Two round vacuum pads lift cartons of porous board, and each needs a soft lip between its metal rim and the carton. The rim is flat, 120 mm outside and 100 inside, and faces down. The vacuum acts over the 100 mm mouth, which must stay open.

Carton tops vary by 3 mm up or down from where the robot expects them, and the board is slightly wavy. The robot always comes down to the same height. At the strongest vacuum, 20 kPa, one pad pulls 157 N, and all of that presses on the lip. It mustn't mark the print. The lip wears and will be renewed on site, so it should be simple to replace. 800 a year for new machines.

The lip has to give by several millimetres at low force, which solid rubber of this width wouldn't do. I choose closed-cell foam: it follows wavy board, and air can't leak through its body.

The ring matches the rim, 120 mm outside and 100 inside, so the whole rim supports it and the mouth stays clear. Its area is 3,456 mm², so 157 N press it with 45 kPa, gentle enough for print.

It is 12 mm thick. The robot aims to squeeze it by about 4 mm, a third of its height. A low carton then still squeezes it by 1 mm, so that it follows the waves, and a high one by 7 mm. On a high carton the robot can press harder than the vacuum does: even a soft closed-cell foam, squeezed that far, may push back with about 100 kPa, over twice the 45. The two pads would then push the arm up with about 690 N, more than its shoulder drive can hold. The foam's grade has to be tried on real board, also at 7 mm, where it mustn't mark the print, nor push back with more than about 45 kPa, which the arm can hold. If no grade is that soft, the ring must be thicker.

A plain ring is cut from sheet and glued to the rim. To renew it, the fitter peels it off and sticks on the next one.

The model, in FreeCAD:

```python
"""Pad seal."""

import FreeCAD as App
import Part
from FreeCAD import Vector

PAD_D = 120
SEAL_D = 100
SEAL_T = 12


pad = Part.makeCylinder(PAD_D / 2, SEAL_T)
bore = Part.makeCylinder(SEAL_D / 2, SEAL_T)

result = pad.cut(bore)
Part.show(result)
```
